The robot's shin is two side members whose inner faces stand 232 mm apart. They need a cross-piece near the ankle that keeps them parallel. Each member has three 6.6 mm holes, 97.5 mm above the ankle axis, at the middle and 22 mm to each side. M6 screws come in from outside and reach 12 mm past the inner face.

A fixed cover of 89 mm radius lies round the ankle axis, and the shin swings over it. When the knee is fully folded, the thigh comes down behind; stay within 54 mm of the shin's mid-plane and below 105 mm from the ankle axis.

The worst side load is 140 N at the knee, 350 mm above the ankle. The piece is in view. One a robot, 60 a year.

Between the screws at 97.5 mm and the thigh's path at 105 there are 7.5 mm, so the tie can be at most 15 mm thick if it lies centred on its screws. I make it 13. It clears the cover by 2 mm and keeps 3.5 mm of metal on each side of the M6 threads.

It is 100 mm deep, which stays inside the thigh's path, and its corners are cut back so that the ends are 64 mm deep.

The side load gives 140 × 0.2525 = 35 N m, about 18 at each end. Two slots of 146 × 14 mm take 0.14 kg out and leave three 24 mm strips, which see 9 MPa.

It is milled from 6061 plate. The threads are cut 14.4 mm deep into the ends in a jig, and tumbling breaks the edges, since people can see and touch them.

The part in CadQuery (millimetres):

```python
"""Shin tie. Its lower face lies on z = 0, 91 mm above the ankle axis; x runs from member to member."""

import cadquery as cq

PITCH = {2: 0.4, 2.5: 0.45, 3: 0.5, 4: 0.7, 5: 0.8, 6: 1, 8: 1.25, 12: 1.75, 16: 1.5}
SHIN_X = 116
TIE = 13
TIE_DEEP = 100
TIE_END = 64
TIE_SLOT, TIE_SLOTS, TIE_HOLES = (146, 14), 38, (-22, 0, 22)


def tapped(spots, m, depth):
    """A blind thread of the given depth, drilled three pitches deeper."""
    return spots.cboreHole(m - PITCH[m], m, depth, depth + 3 * PITCH[m])


def end_threads(body, m, across):
    for end in (">X", "<X"):
        spots = body.faces(end).workplane(centerOption="CenterOfBoundBox").pushPoints([(v, 0) for v in across])
        body = tapped(spots, m, 2.4 * m)
    return body


tie = (
    cq.Workplane("XY")
    .box(2 * SHIN_X, TIE_DEEP, TIE, centered=(True, True, False))
    .edges("|Z")
    .chamfer((TIE_DEEP - TIE_END) / 2)
    .faces(">Z")
    .workplane(origin=(0, 0, TIE))
    .rarray(1, TIE_SLOTS, 1, 2)
    .slot2D(*TIE_SLOT)
    .cutThruAll()
)
tie = end_threads(tie, 6, TIE_HOLES)

result = tie
```
